At the tail of a robot's hinged anti-roll bar, a crosswise skid rides up on kerbs and sills and lifts the bar with it. The bar is 10 mm thick 6061 aluminium with a 20.1 mm hole, and the skid sits in it at mid-length. A spring presses the skid down with about 53 N. The whole force may land on one end, and knocks may reach ten times as much. The robot's tracks leave 316 mm between them. Push-in plugs close the ends against mud. One goes on each robot, 50 a year.

A round tube meets a sill at any angle without an edge to catch, and it needs no machining: it is sawn from 6061-T6 stock, the same alloy as the bar it is welded to.

The hole sets the outside at 20 mm. I choose a 2 mm wall and a length of 120 mm, well inside the tracks. Each end then stands 55 mm out from the bar's face. A knock of 530 N at one end gives 29 N m at the weld, and the section's 464 mm³ turns that into 63 MPa. Welding softens 6061 to roughly half its strength, so I keep the stress this low; a longer tube would raise it in proportion.

The plain 16 mm bore takes the plugs. The tube is anodised after welding, together with the bar.

The part in CadQuery (millimetres):

```python
"""Skid tube."""

import cadquery as cq

SKID_D, SKID_WALL, SKID_L = 20, 2, 120

result = (
    cq.Workplane("XY", origin=(0, 0, -SKID_L / 2))
    .circle(SKID_D / 2)
    .circle(SKID_D / 2 - SKID_WALL)
    .extrude(SKID_L)
)
```
